A jack's overload valve is a hardened cone that a spring presses onto a seat. Design the seat as a separate piece that fits deep inside the jack's base.

- Must let the cone lift at 65.5 MPa. The spring gives about 130 N, with fine adjustment.
- The cone has a 60° point, 0.6 mm across at its tip, on a nose 3.5 mm thick. A 7.5 mm collar starts 6.5 mm behind the tip.
- Hole, measured from the outer face: 8.5 mm bore to 42 mm, then M8 x 1 thread to 49.5 mm, then 7 mm bore that ends in a drill's cone. That cone is 5 mm across at 52 mm deep and leads to the 4 mm pressure feed.
- No oil may pass round the seat.
- It must go in and come out through the 8.5 mm bore.
- 3,000 a year, in clean hydraulic oil.

The spring and the pressure fix the opening: 130 N / 65.5 MPa is 2 mm², a 1.6 mm hole. Drilled straight into the base, it would start over 40 mm down, where so fine a drill easily wanders and breaks. In a screwed-in seat it is only about 5 mm long.

The piece is 10 mm long, turned from C45 bar and threaded M8 x 1. Its nose is 6.7 mm thick, slimmer than the 7 mm bore, and tapers to a 5 mm edge. Tightening the thread makes this edge bite into the drill's cone, which seals the joint without a gasket.

From the outer end, a 4.1 mm pilot hole, 4 mm deep, guides the cone's 3.5 mm nose. The cone seats where the pilot's point meets the 1.6 mm hole, with its collar still 0.9 mm clear of the seat's end. The steel stays unhardened, so the hard cone can bed in.

A 4 mm hexagon, broached 3 mm deep round the pilot, takes a long key.

The part in FreeCAD (millimetres):

```python
"""Overload seat. Z runs outward from the nose's 5 mm edge, which lies 52 mm deep in the base's hole."""

from math import cos, radians, sin, tan

import FreeCAD as App
import Part
from FreeCAD import Vector

PLUG_D = 8
CONE_WAY = 1.6
BUSH_LENGTH = 10
BUSH_NOSE = 4
BUSH_NOSE_D = 6.7
BUSH_BITE = 5
BUSH_KEY, BUSH_SOCKET, BUSH_PILOT, BUSH_PILOT_DEPTH = 4, 3, 4.1, 4
POINT = tan(radians(31))  # height of a drill's point over its radius

bite = (BUSH_NOSE_D - BUSH_BITE) / 2
shoulder = (PLUG_D - BUSH_NOSE_D) / 2
body = Part.makeCone(BUSH_BITE / 2, BUSH_NOSE_D / 2, bite).multiFuse([
    Part.makeCylinder(BUSH_NOSE_D / 2, BUSH_NOSE - shoulder - bite, Vector(0, 0, bite)),
    Part.makeCone(BUSH_NOSE_D / 2, PLUG_D / 2, shoulder, Vector(0, 0, BUSH_NOSE - shoulder)),
    Part.makeCylinder(PLUG_D / 2, BUSH_LENGTH - BUSH_NOSE, Vector(0, 0, BUSH_NOSE)),
])
body = body.cut(Part.makeCylinder(CONE_WAY / 2, BUSH_LENGTH))

pilot_floor = BUSH_LENGTH - BUSH_PILOT_DEPTH
point = BUSH_PILOT / 2 * POINT
pilot = Part.makeCylinder(BUSH_PILOT / 2, BUSH_PILOT_DEPTH, Vector(0, 0, pilot_floor)).fuse(
    Part.makeCone(0, BUSH_PILOT / 2, point, Vector(0, 0, pilot_floor - point))
)

corner = BUSH_KEY / 2 / cos(radians(30))
corners = [
    Vector(corner * cos(radians(a)), corner * sin(radians(a)), BUSH_LENGTH - BUSH_SOCKET)
    for a in range(0, 360, 60)
]
socket = Part.Face(Part.makePolygon(corners + corners[:1])).extrude(Vector(0, 0, BUSH_SOCKET))

result = body.cut(pilot).cut(socket).removeSplitter()
Part.show(result)
```
